A gearmotor hangs under a roller deck and drives it by chain. We need the piece between the deck's frame and the motor's mounting plate.

Datum: the motor's axis at mid-adjustment. Two steel cross tubes, 40 mm wide with corners rounded to 6 mm, run fore and aft above, centred 108 mm to either side, with their undersides 83 mm up. The mounting plate is 170 × 110 mm and lies against your rear face. Its M6 screws stand at ±70 across and ±35 up and down, in slots that let plate and motor move 6 mm either way to tension the chain. The gearbox has a 90 mm square flange and points forward, through your part.

The chain runs 35 mm behind your rear face and pulls up with 1,180 N at peak torque, in both directions of running. One per robot, 150 a year.

A single upright plate, 6 mm thick, is enough: laser-cut S235, welded by its top edge to the undersides of both tubes.

The top is 248 mm wide, so each end reaches under 36 mm of a tube and stops 4 mm short of its outer side, which leaves room for the weld. The tube's rounded corners leave 28 mm of flat, and only that counts as joint. Below, the plate narrows to the mounting plate's 170 mm.

The chain pulls behind the plate and bends it at the welds. From the plate's middle the lever is 38 mm, so 1,180 × 38 = 45 N m. Over 56 mm of joint that gives 45,000 / 336 = 134 MPa, 57% of what S235 bears before it yields.

The gearbox passes through a window of 98 × 106 mm. The height is the 90 mm flange, 12 mm of adjustment and 2 mm clear at each end. Four M6 threads are tapped into the plate, so the slotted plate can be loosened from one side.

CAD program (CadQuery, mm):

```python
"""Motor hanger, drawn lying flat about the motor's axis: +Y is up, +Z is forward, and the rear face is at z = 0."""

import math
import cadquery as cq

GEAR_FLANGE = 90
CHAIN_PITCH = 12.7
TEETH = 15
LOOP_LINKS = 32
ROLLER_Z = 583
ROLLER_PITCH = (LOOP_LINKS - TEETH) / 2 * CHAIN_PITCH
MEMBER_W = 40
MEMBER_H = 20
MEMBER_TOP = 540
DRIVE_LINKS = 48
DRIVE_Z = ROLLER_Z - math.sqrt((((DRIVE_LINKS - TEETH) * CHAIN_PITCH - ROLLER_PITCH) / 2) ** 2 - (ROLLER_PITCH / 2) ** 2)
HANGER_T = 6
HANGER_DROP = 68
MOTOR_PLATE = (170, 110, 6)
MOTOR_PLATE_SCREWS = (140, 70)
CHAIN_TAKE_UP = 6


top, half = MEMBER_TOP - MEMBER_H - DRIVE_Z, ROLLER_PITCH + MEMBER_W / 2 - 4

window = (
    cq.Workplane("XY")
    .rect(GEAR_FLANGE + 8, GEAR_FLANGE + 2 * CHAIN_TAKE_UP + 4)
    .extrude(HANGER_T)
    .edges("|Z")
    .fillet(6)
)

hanger = (
    cq.Workplane("XY")
    .polyline([
        (-half, top),
        (-half, top - 15),
        (-MOTOR_PLATE[0] / 2, -HANGER_DROP),
        (MOTOR_PLATE[0] / 2, -HANGER_DROP),
        (half, top - 15),
        (half, top),
    ])
    .close()
    .extrude(HANGER_T)
    .edges("|Z")
    .filter(lambda e: abs(e.Center().y - (top - 15)) < 0.01)
    .fillet(5)
    .edges("|Z and <Y")
    .fillet(10)
    .cut(window)
    .faces(">Z")
    .workplane(origin=(0, 0, 0))
    .rarray(*MOTOR_PLATE_SCREWS, 2, 2)
    .hole(6)
)

result = hanger
```
